Two hydraulic rods raise a stacker's inner mast by pushing up this beam, from which the chain sheaves hang.

Datum: truck centre line x = 0, line of the rods y = 0 (rear positive), underside z = 0. All items but the rib come in pairs at ±x.

- Rod ends, 40 mm in diameter, at x = 362, each held by one M10 screw from above; 17 kN up.
- Inner rails' caps from x = 242 to 288, y = -30 to 72, with M12 threads at x = 254 and 276, y = 3 and 39.
- Sheave brackets welded below, x = 144 to 169, y = -39 to 61; each sheave pulls down 16.2 kN at x = 200.
- Rod guards welded below, x = 349 to 379, y = 39 to 47.
- One rib, 40 mm wide, is welded on top along y = 40, from x = -236 to 236, clear of the cap screws' heads.

The beam must be removable for cylinder service. 400 a year.

The worst moment lies just outside the sheave bracket: 17 kN x 193 mm, less a little for the rail's weight, is 3.2 kN m. A 40 mm plate, 113 mm deep there, has 30 cm³ and sees 106 MPa even without the rib. S355 carries that with room for the weld toes.

Plasma cutting gives the outline in one pass, and it follows what hangs below. The front edge steps out to y = -41 between x = 134 and 318, so the whole bracket and rail cap lie under steel. Outside that the beam narrows to 76 mm, enough for rod end and guard, and ends at x = 380.

Eight 13.5 mm holes take the M12 screws into the caps. The two rod holes are countersunk for M10, so their heads lie flush. With the chains unhooked and these ten screws out, the beam lifts off and clears the way up for the cylinders.

The part in CadQuery (millimetres):

```python
"""Top beam. Here y = 0 lies 100 mm behind the line of the rods."""

import cadquery as cq

MAST_Y, RAIL_T, RAIL_GAP = -90, 16, 4  # the gap lies between the inner and the outer rail on all sides
OUTER_X = 336
OUTER_W = 120
OUTER_H = 44
OUTER_FRONT = MAST_Y - OUTER_W / 2
INNER_X, INNER_FRONT = OUTER_X - OUTER_H - RAIL_GAP, OUTER_FRONT + RAIL_T + RAIL_GAP
INNER_W = 102
INNER_H = 46
INNER_Y = INNER_FRONT + INNER_W / 2
BEAM_T = 40
BEAM_X = 380
CAP_X, CAP_HOLES = INNER_X - INNER_H / 2, [(u, v) for u in (-11, 11) for v in (-18, 18)]
RAM_X = 362
RAM_Y = -100
PASSES = {3: 3.4, 4: 4.5, 5: 5.5, 6: 6.6, 8: 9, 10: 11, 12: 13.5, 16: 17.5}


def around(centre, points):
    return [(centre[0] + u, centre[1] + v) for u, v in points]


def both_sides(half):
    """The corners of the +x half, then their mirror images."""
    return [*half, *((-x, y) for x, y in reversed(half))]


def countersunk(body, points, d):
    """A through hole with the seat of an ISO 10642 head."""
    return body.pushPoints(points).cskHole(PASSES[d], 2.24 * d, 90)


CAP_SCREWS = [p for s in (1, -1) for p in around((s * CAP_X, INNER_Y), CAP_HOLES)]

beam = (
    cq.Workplane("XY")
    .polyline(both_sides([(126, -128), (134, -141), (318, -141), (322, -128), (BEAM_X, -128), (BEAM_X, -52), (340, -52), (322, INNER_FRONT + INNER_W)]))
    .close()
    .extrude(BEAM_T)
)
beam = beam.edges("|Z").edges(">X or <X").edges("<Y").fillet(10)
beam = beam.edges("|Z").edges(">X or <X").edges(">Y").fillet(8)
beam = beam.faces(">Z").workplane(origin=(0, 0, BEAM_T)).pushPoints(CAP_SCREWS).hole(PASSES[12])
beam = countersunk(
    beam.faces(">Z").workplane(origin=(0, 0, BEAM_T)),
    [(s * RAM_X, RAM_Y) for s in (1, -1)],
    10,
)

result = beam
```
